- Job: the fixed half of a lock that holds a sliding service door shut on a coffee kiosk.
- Datum: the rear face of a steel door post, 40 mm wide. Distances run from it toward the door.
- A 3 mm thick hook swings up from below. Locked, its barb fills 10.5 to 18.5 mm from the post and reaches 6.5 mm above the strike. While swinging, it needs room from 10 to 18.5 mm.
- The hook's arm lies 3 mm below the spindle's height, on which the strike is centred.
- The strike enters the door's folded edge through a notch 8 mm high. The notch begins 7.5 mm outside the hook's mid-plane and is open toward the inside.
- Load: a 300 N pull on the door, away from the post.
- Indoors, handled daily. 100 a year.

The barb has to pass through something that stops it moving away from the post, so the strike is a flat eye. It is laser-cut from 3 mm S235, which can be welded to the post by its 14 mm edge and leaves 2.5 mm above and below in the door's notch.

The eye's hole runs from 8 to 20 mm from the post. That leaves the barb 2.5 mm in front and 1.5 mm behind, and 1.5 mm on either side of the 3 mm hook.

A 6 mm bar closes the far end. Under 300 N it bends over a 6 mm span: 300 x 6 / 8 = 225 N mm, or 12.5 MPa. The two side strips, 3 and 5 mm wide, carry 300 / 24 = 12.5 MPa. The outer corners have a 3 mm radius, since hands pass them when the door is open.

The model, in CadQuery:

```python
"""Strike. An eye on the front post"""

import cadquery as cq

LOCK_DEEP = 12
CAM_T = 3
KEEPER_T = 3
STRIKE_W = 14
STRIKE_L = 26
STRIKE_BAR = 6
BARB_W = 8

STRIKE_DEEP = LOCK_DEEP + CAM_T / 2 - STRIKE_W / 2 + 1  # from the door's outer face

eye = (
    cq.Workplane("XY")
    .center(LOCK_DEEP + CAM_T / 2 - STRIKE_DEEP, STRIKE_L - STRIKE_BAR - BARB_W / 2 - 2)
    .rect(CAM_T + 3, BARB_W + 4)
    .extrude(KEEPER_T)
    .edges("|Z")
    .fillet(0.5)
)

result = (
    cq.Workplane("XY")
    .box(STRIKE_W, STRIKE_L, KEEPER_T, centered=False)
    .edges("|Z and >Y")
    .fillet(3)
    .cut(eye)
)
```
